- Under the nose of a cleanroom robot arm: carries the lower nut of its vertical shaft and encloses that nut's belt drive.
- Datum: shaft axis at the arm's joint face, z up; the drive lies toward −x.
- Arm: bore Ø80; M5 threads at (−6, ±49) and (−77, ±35), reached from below.
- Nut bearing: flange Ø72 with its lower face at z −11.5; ring Ø56 down to z −26.5; six M4 screws from above on Ø64, from 30°. The nut, Ø43.5, turns and reaches z −65.
- Drive pulley: Ø32 at x −88.3, its end screw down to z −8.2.
- Bellows: cuff for Ø60, from z −51 to −37, with a band clamp. It breathes about 4 l/s past the nut.
- Loads: belt 500 N sideways; 900 N upward on the nut, where the shaft's upper end stop lands.
- A zero mark for the tool's rotation must show in front.
- Quantity 1,000 a year; wiped clean.

The part is a drum with a tail and a neck, all open toward the arm, so it draws from a gravity die in A356 with 2° of draft, 1.2° on the upper part of the vents' outer walls, and no core.

Alignment comes from one set-up. The joint face, the 3 mm spigot for the Ø80 bore and the Ø56 nut seat are cut together, so the nut stands square to the arm.

The drum is 30 mm deep round the nut. The tail needs only 14 mm under the small pulley, so its underside slopes up, which saves metal and spares a deep corner behind the drum. Square inside corners would hold dirt where a cloth can't reach: under the step round the drum and tail, 1.2 mm wide, and at the roots of the neck and the lugs. Slopes of 45° fill them. The step lies level with the lugs' underside, so one slope, 1 mm wide, serves both; with a step 1 mm lower, a radius of 1 mm under each lug would use up the wall between them. The cast outside has no inside corner tighter than 125°, save at the zero mark's upper end, 0.5 mm deep.

Air has to pass a nut that fills its seat. Six vents, 19 mm wide, run between the nut's screws, round its flange and into the neck. The neck is Ø60 outside for the cuff and about Ø50 inside, clear of the turning nut.

Four lugs take the screws from below. Their sides splay out to the wall at full depth, as shallower gussets would leave square corners beside each lug. The zero mark is a groove 0.5 mm deep, to spare the wall.

The part in CadQuery (millimetres):

```python
"""Spline nut housing."""

import math
import cadquery as cq


def polar(radius, *angles):
    return [(radius * math.cos(math.radians(a)), radius * math.sin(math.radians(a))) for a in angles]


def circle_of(diameter, count, first=0):
    return polar(diameter / 2, *(first + 360 * k / count for k in range(count)))


def both_sides(*points):
    return [(x, side * y) for x, y in points for side in (1, -1)]


PITCH = {3: 0.5, 4: 0.7, 5: 0.8, 6: 1, 8: 1.25}
CLEAR = {3: 3.4, 4: 4.5, 5: 5.5, 6: 6.6, 8: 9}
RUN_OUT = 2.5  # pitches of core hole under a blind thread
LEAD_IN = 0.5  # chamfer on seats and spigots
PLAY = 0.03  # taken off a spigot that centres
STOCK = 2  # machining stock on castings
DRAFT = 2
NUT_RING = 56
NUT_CIRCLE = 64
NUT_FLANGE_FROM, NUT_FLANGE_T, NUT_RING_LENGTH = 7.5, 6, 21
J4_BELT_WIDTH, J4_BELT_Z = 20, 8.5
BELT_FLOAT = 1
PULLEY_WIDTH = J4_BELT_WIDTH + 2 * BELT_FLOAT
PULLEY_RECESS = 4
NOSE_BORE, NOSE_PAD, BELT_WAY = 80, -0.5, (22, 34)
HOUSING_SCREWS = both_sides((-6, 49), (-77, 35))
HOUSING_STEPS = [(42.5, 6), (41, 30)]  # radius, depth; the step lies level with the lugs' underside
STEP_SLOPE = 1  # width of the 45 degree slope that fills the corner under the step and the lugs
HOUSING_MARK = (3, 0.5, 11)  # zero mark of the tool's rotation: the width of its round-ended slot, of which about 2 mm shows, its depth, and how far under the joint face it ends
HOUSING_TAIL, HOUSING_TAIL_R, HOUSING_TAIL_ROOT, HOUSING_TAIL_DEPTH = 85.5, 28, 39, 14
HOUSING_RAMP, RAMP_BLENDS = (-36, -84), (60, 30)  # where the underside starts to rise, and where it is level again
HOUSING_NECK, HOUSING_DEPTH, HOUSING_THROAT = 60, 50.5, 50
HOUSING_ROOM, HOUSING_SPIGOT, HOUSING_LUG = 76, 3, 6
SPLINE_NUT_Z = J4_BELT_Z - PULLEY_WIDTH / 2 + PULLEY_RECESS
HOUSING_SEAT = SPLINE_NUT_Z - NUT_FLANGE_FROM - NUT_FLANGE_T - NOSE_PAD
HOUSING_RING_END = HOUSING_SEAT + NUT_FLANGE_T - NUT_RING_LENGTH - 0.5
VENT_COUNT, VENT_WIDTH = 6, 19  # between the nut's screws: the lower bellows breathes 3.8 l/s through them at full speed
VENT_FLOOR = [(37.6, -14), (35.8, -17), (35.4, -26.5), (31.5, -26.5), (23, -35.5)]  # radius and z
# kind, size, places, z, depth, way
HOUSING_HOLES = ("plain", CLEAR[5], HOUSING_SCREWS, 0, HOUSING_LUG + 1, -1)
HOUSING_SINKS = ("plain", 10, HOUSING_SCREWS, -HOUSING_LUG - 2, 4, 1)
HOUSING_NUT_TAPS = ("blind", 4, circle_of(NUT_CIRCLE, 6, 30), HOUSING_SEAT, 7.5, -1)


def turn(*points):
    """A revolved feature about z, from (radius, z) points."""
    return cq.Workplane("XZ").polyline(points).close().revolve(360, (0, 0, 0), (0, 1, 0))


def cone(d, z0, z1, draft=DRAFT):
    """A cast boss or cored hole, d across at z0 and narrowing toward z1."""
    return turn((0, z0), (d / 2, z0), (d / 2 - abs(z1 - z0) * math.tan(math.radians(draft)), z1), (0, z1))


def drill(body, *groups):
    for kind, size, at, z, depth, way in groups:
        steps = [(0, 0), (size / 2, 0), (size / 2, depth)]
        if kind == "blind":
            core, end = (size - PITCH[size]) / 2, depth + RUN_OUT * PITCH[size]
            steps += [(core, depth), (core, end), (0, end + core * math.tan(math.radians(20)))]
        else:
            steps += [(0, depth)]
        tool = turn(*[(r, z + way * d) for r, d in steps])
        for x, y in at:
            body = body.cut(tool.translate((x, y, 0)))
    return body


def drafted(outline, depth, draft=DRAFT):
    """A cast feature that goes down from its outline and narrows by the draft."""
    end = outline.offset2D(-depth * math.tan(math.radians(draft)), "intersection")[0]
    end = end.moved(cq.Location(cq.Vector(0, 0, -depth)))
    return cq.Workplane(obj=cq.Solid.makeLoft([outline, end]))


def link_plan(r0, r1, length, x=0, z=0):
    """Two circles and their tangents."""
    lean = math.asin((r0 - r1) / length)
    (ax, ay), (bx, by) = polar(r0, 90 - math.degrees(lean))[0], polar(r1, 90 - math.degrees(lean))[0]
    return (
        cq.Workplane("XY", origin=(x, 0, z))
        .moveTo(ax, ay)
        .threePointArc((-r0, 0), (ax, -ay))
        .lineTo(length + bx, -by)
        .threePointArc((length + r1, 0), (length + bx, by))
        .close()
        .val()
    )


def rounded(x0, x1, width, corner, z):
    face = cq.Face.makePlane(width, x1 - x0)
    outline = face.fillet2D(corner, face.Vertices()).outerWire()
    return outline.moved(cq.Location(cq.Vector((x0 + x1) / 2, 0, z)))


def ramp(lift):
    """All that lies above the tail's underside, which rises toward the small pulley."""
    start, end = HOUSING_RAMP
    low, high = lift - HOUSING_STEPS[-1][1], lift - HOUSING_TAIL_DEPTH
    body = (
        cq.Workplane("XZ", origin=(0, 60, 0))
        .polyline([(60, low), (60, 20), (-130, 20), (-130, high), (end, high), (start, low)])
        .close()
        .extrude(120)
    )
    for x, z, radius in zip(HOUSING_RAMP, (low, high), RAMP_BLENDS):
        body = body.edges(cq.selectors.NearestToPointSelector((x, 0, z))).fillet(radius)
    return body


def housing_vents():
    """Air ways from the belt's room, round the nut's flange and outer ring, into the neck."""
    top = HOUSING_SPIGOT + STOCK
    spoke = drafted(rounded(VENT_WIDTH, HOUSING_ROOM, VENT_WIDTH + 1, 1, top), HOUSING_DEPTH)
    vents = spoke
    for k in range(1, VENT_COUNT):
        vents = vents.union(spoke.rotate((0, 0, 0), (0, 0, 1), 360 * k / VENT_COUNT))
    return vents.intersect(turn((0, top), (HOUSING_ROOM / 2, top), *VENT_FLOOR, (0, VENT_FLOOR[-1][1])))


def nut_housing_casting():
    """As cast, with its stock. The die parts at the joint face."""
    # room for the belt
    hollow = (
        drafted(link_plan(BELT_WAY[0], BELT_WAY[1] + 0.5, HOUSING_TAIL, x=-HOUSING_TAIL, z=HOUSING_SPIGOT + STOCK), HOUSING_SPIGOT - HOUSING_SEAT)
        .union(drafted(rounded(HOUSING_RAMP[1], -HOUSING_ROOM / 2 - 2, 2 * BELT_WAY[0] - 1, 10, HOUSING_SEAT + STOCK), 20, 2 * DRAFT))
        .union(drafted(rounded(-HOUSING_ROOM, -NUT_RING / 2, VENT_WIDTH - 2, 3, HOUSING_SEAT + STOCK), 16))  # opens into the rearmost vent
        .intersect(ramp(3.5))
    )

    housing = cq.Workplane("XY")
    top = STOCK
    for radius, depth in HOUSING_STEPS:
        inset = HOUSING_STEPS[0][0] - radius
        tail = drafted(link_plan(HOUSING_TAIL_R - inset, HOUSING_TAIL_ROOT - inset, HOUSING_TAIL, x=-HOUSING_TAIL, z=top), top + depth)
        wall = cone(2 * radius, top, -depth).union(tail)
        housing = housing.union(wall) if housing.objects else wall
        top = -depth
    step, inset = -HOUSING_STEPS[0][1], inset - STEP_SLOPE  # the slope under the step runs on into the wall
    housing = (
        housing.union(cone(2 * (radius + STEP_SLOPE), step, step - 2 * STEP_SLOPE, draft=45))
        .union(drafted(link_plan(HOUSING_TAIL_R - inset, HOUSING_TAIL_ROOT - inset, HOUSING_TAIL, x=-HOUSING_TAIL, z=step), 2 * STEP_SLOPE, 45))
        .intersect(ramp(0))
    )
    neck = turn(
        (0, top + 3),
        (HOUSING_NECK / 2 + 7, top + 3),
        (HOUSING_NECK / 2 + 2, top - 2),
        (HOUSING_NECK / 2 + 0.3, top - 5),
        (HOUSING_NECK / 2 - 0.3, -HOUSING_DEPTH),
        (0, -HOUSING_DEPTH),
    )  # the neck's root slopes at 45 degrees
    housing = housing.union(neck)

    for x, y in HOUSING_SCREWS:  # lugs, whose sides splay out to the wall
        side = math.copysign(1, y)
        lug = cq.Workplane("XY", origin=(x, 0.75 * y, STOCK)).slot2D(abs(y) / 2 + 14, 14, 90).val()
        web = cq.Wire.makePolygon(
            [
                cq.Vector(x - 18 * side, y * 0.7, STOCK),
                cq.Vector(x + 18 * side, y * 0.7, STOCK),
                cq.Vector(x + 4 * side, y + 4 * side, STOCK),
                cq.Vector(x - 4 * side, y + 4 * side, STOCK),
            ],
            close=True,
        )
        for outline in (lug, web):
            housing = housing.union(drafted(outline, HOUSING_LUG + STOCK, 3 * DRAFT))
    housing = housing.union(cone(NOSE_BORE + 2 * STOCK, STOCK, HOUSING_SPIGOT + STOCK))

    # the zero mark, on the wall under the step
    width, sunk, end = HOUSING_MARK
    (_, above), (radius, depth) = HOUSING_STEPS
    x = radius - (depth - above) * math.tan(math.radians(DRAFT)) - sunk + width / 2
    mark = (
        cq.Workplane("XY", origin=(x + width / 2, 0, -depth))
        .slot2D(2 * width, width)
        .extrude(depth - max(above, end), taper=DRAFT)
    )
    return (
        housing.cut(mark)
        .cut(hollow)
        .cut(housing_vents())
        .cut(cone(HOUSING_ROOM - 2 * STOCK, HOUSING_SPIGOT + STOCK, HOUSING_SEAT + STOCK))
        .cut(cone(NUT_RING - 2 * STOCK, HOUSING_SEAT + STOCK, HOUSING_RING_END + STOCK))
        .cut(cone(HOUSING_THROAT, HOUSING_RING_END + STOCK, -HOUSING_DEPTH))
    )


pilot = (NOSE_BORE - PLAY) / 2
housing = (
    nut_housing_casting()
    .cut(turn((0, HOUSING_SPIGOT), (pilot - LEAD_IN, HOUSING_SPIGOT), (pilot, HOUSING_SPIGOT - LEAD_IN), (pilot, 0), (150, 0), (150, 20), (0, 20)))
    .cut(cq.Workplane("XY", origin=(0, 0, HOUSING_SEAT)).circle(HOUSING_ROOM / 2).extrude(HOUSING_SPIGOT - HOUSING_SEAT))
    # a bored seat with a lead-in at its mouth
    .cut(turn((0, HOUSING_SEAT), (NUT_RING / 2 + LEAD_IN, HOUSING_SEAT), (NUT_RING / 2, HOUSING_SEAT - LEAD_IN), (NUT_RING / 2, HOUSING_RING_END), (0, HOUSING_RING_END)))
)

result = drill(housing, HOUSING_HOLES, HOUSING_SINKS, HOUSING_NUT_TAPS)
```
